Each of the two hydraulic cylinders that lift a sewer robot's arm swings on a pin of its own in the steel neck behind the arm. Measured outward from the neck's middle plane, the neck offers a 12 mm bore as far as its face at 26.5 mm. The cylinder's eye, with a 12 mm bronze bush, fills 27 to 39, and the arm's cheek passes at 42. Within 7 mm of the middle plane the bore crosses the access hole of a screw, which must stay open. The eye turns through about 110° and loads the pin with up to 4.7 kN, in dirty water. Yearly need: 80.

A single pin right through the neck would block the screw's access hole, so each side gets a short one that starts at 7.5 mm. It stands out of the neck as a cantilever. The press fit holds it only as far as 24.5, 2 mm inside the neck's face. With 4.7 kN at the eye's middle, 8.5 mm from there, the moment is 40 Nm, which is 235 MPa in a 12 mm section. Even annealed, 420 stainless yields only at about 345 MPa.

The pin is turned from 420 stainless, for strength and against rust. Its inner 17 mm are 0.03 over size and press into the neck, which keeps the pin from turning. A taper then leads to 0.05 under size, so the bushed eye slides on and swings freely. A groove just outside the eye takes a 12 mm circlip. The pin ends at 41.6, which leaves 0.4 mm to the passing cheek.

The part in build123d (millimetres):

```python
"""Lever pin."""

from build123d import *

SLIP = 0.05
PRESS = 0.03
EDGE = 0.5
LEVER_HALF = 26.5
PIN_D = 12
LEVER_PIN_Y, LEVER_CLIP_Y, LEVER_GROOVE = (7.5, 41.6), 39.1, (1.1, 11.5)  # DIN 471


def stations(start, *steps):
    """Points (radius, z) of a stepped outline: a step is (diameter, end), or (diameter, end diameter, end) for a cone."""
    points, z = [], start
    for *sizes, end in steps:
        points += [p for p in ((sizes[0] / 2, z), (sizes[-1] / 2, end)) if not points or p != points[-1]]
        z = end
    return points


def half_section(outside, inside=None, edge=EDGE):
    """The half section of a turned piece about z, its square outer corners chamfered."""
    ring = stations(*outside)
    ring += stations(*inside)[::-1] if inside else [(0, ring[-1][1]), (0, ring[0][1])]
    ring = [Vector(p) for k, p in enumerate(ring) if p != ring[k - 1]]
    points = []
    for before, here, after in zip(ring[-1:] + ring, ring, ring[1:] + ring[:1]):
        a, b = here - before, after - here
        size = min(edge, 0.3 * a.length, 0.3 * b.length)
        broken = a.normalized().cross(b.normalized()).Z > 0.99 and here.X > 0 and size >= 0.15
        points += [here - a.normalized() * size, here + b.normalized() * size] if broken else [here]
    return Plane.XZ * Face(Wire.make_polygon(points))


class Turned(BasePartObject):
    """A stepped round body about z, see half_section."""

    def __init__(self, outside, inside=None, edge=EDGE, mode=Mode.ADD):
        super().__init__(Solid.revolve(half_section(outside, inside, edge), 360, Axis.Z), mode=mode)


class Groove(Turned):
    """A ring-shaped cut between two diameters."""

    def __init__(self, start, width, d, other):
        super().__init__((start, (max(d, other), start + width)), (start, (min(d, other), start + width)), 0, Mode.SUBTRACT)


(start, end), slip, tight = LEVER_PIN_Y, PIN_D - SLIP, PIN_D + PRESS
with BuildPart() as part:
    Turned((start, (tight, LEVER_HALF - 2), (tight, slip, LEVER_HALF), (slip, end)), edge=0.3)
    Groove(LEVER_CLIP_Y, *LEVER_GROOVE, PIN_D)

result = part.part
```
